The jaw of a grab is a tube with tines welded along it, so nothing closed can be slid to its middle. This part is the upper half of the bearing there. Origin on the tube's axis, x outward, z up, mm.
- Deck above: underside at z 100, with 9 mm holes for M8 bolts at x 24 and 76.
- A two-part bush goes round the tube: 41 outside diameter, 20.25 between collars of 48.
- A separate cap closes the lower half, from z 0 down, with M8 screws at x ±31.
- The nearest tines are 22 and 26 from the bush's mid-plane.
- Load: at worst 5.2 kN outward, from cylinder and grip together.
- Wet grit; the jaw swings 43°.
- 200 a year are needed.

Half a bore has to line up with a cap, so joint face and half bore are milled in one set-up, from a 20 mm block of S355. Cut plate would still need both.

- 20 mm of width leaves the bush's collars 0.25 mm of side play and keeps clear of the tines.
- The body is 44 mm in radius round the 41 mm bore. At the joint, the cap's M8 threads at ±31 mm have 6.5 mm of metal toward the bore and 9 mm outside; on the rounded inward side that thins to 6 mm at the thread's end.
- 5.2 kN acts 100 mm below the deck: 520 N m that tip the lug. It therefore widens outward to x 92 and props itself on that edge. The inner bolt, 68 mm away, then pulls with 7.6 kN, or 209 MPa in an M8.
- All four threads are 16 mm deep and enter through the edges, so no flange is needed.

The model, in CadQuery:

```python
"""Middle lug. It bears the middle of the jaw's tube. Lug, cap and the bush's two halves go round the tube when the jaw is welded and coated.
Drawn lying flat: x outward, y up (the brief's z), and the thickness from z = 0 to 20."""

import math
import cadquery as cq

PITCH = {3: 0.5, 4: 0.7, 5: 0.8, 6: 1, 8: 1.25, 10: 1.5, 12: 1.75, 14: 1.5, 16: 2, 18: 1.5, 20: 2.5, 24: 3, 30: 2}  # coarse, but for M14, M18 and M30


def polar(r, angle, x=0, y=0):
    return x + r * math.cos(math.radians(angle)), y + r * math.sin(math.radians(angle))


def ring(r, count, start=0):
    return [polar(r, start + 360 * k / count) for k in range(count)]


def tap_drill(d):
    return round(d - PITCH[d], 1)


def drill_blind(body, face, spots, d, depth):
    """Threaded holes with the tap drill running three pitches deeper."""
    return (
        body.copyWorkplane(cq.Workplane(face))
        .pushPoints(spots)
        .hole(d, depth)
        .pushPoints(spots)
        .hole(tap_drill(d), depth + 3 * PITCH[d])
    )


GRAB_T = 12
DECK_TOP = -210
DECK_LOW = DECK_TOP - GRAB_T
PIVOT_Z = -322
LUG_T = 20
LUG_R = 44
LUG_BORE = 41
CAP_SCREWS = ring(31, 2)


def lug_blank():
    top = DECK_LOW - PIVOT_Z
    touch = 180 - math.degrees(math.asin(LUG_R / top))  # where the sloping side meets the round
    return (
        cq.Workplane("XY")
        .moveTo(-LUG_R, 0)
        .lineTo(LUG_R, 0)
        .lineTo(92, 50)
        .lineTo(92, top)
        .lineTo(0, top)
        .lineTo(*polar(LUG_R, touch))
        .threePointArc(polar(LUG_R, (touch + 180) / 2), (-LUG_R, 0))
        .close()
        .extrude(LUG_T)
    )


deck_face = cq.Plane(origin=(0, DECK_LOW - PIVOT_Z, LUG_T / 2), xDir=(1, 0, 0), normal=(0, 1, 0))
cap_face = cq.Plane(origin=(0, 0, LUG_T / 2), xDir=(1, 0, 0), normal=(0, -1, 0))

lug = lug_blank().cut(cq.Workplane("XY").circle(LUG_BORE / 2).extrude(LUG_T))
lug = drill_blind(lug, deck_face, [(24, 0), (76, 0)], 8, 16)
lug = drill_blind(lug, cap_face, CAP_SCREWS, 8, 16)

result = lug
```
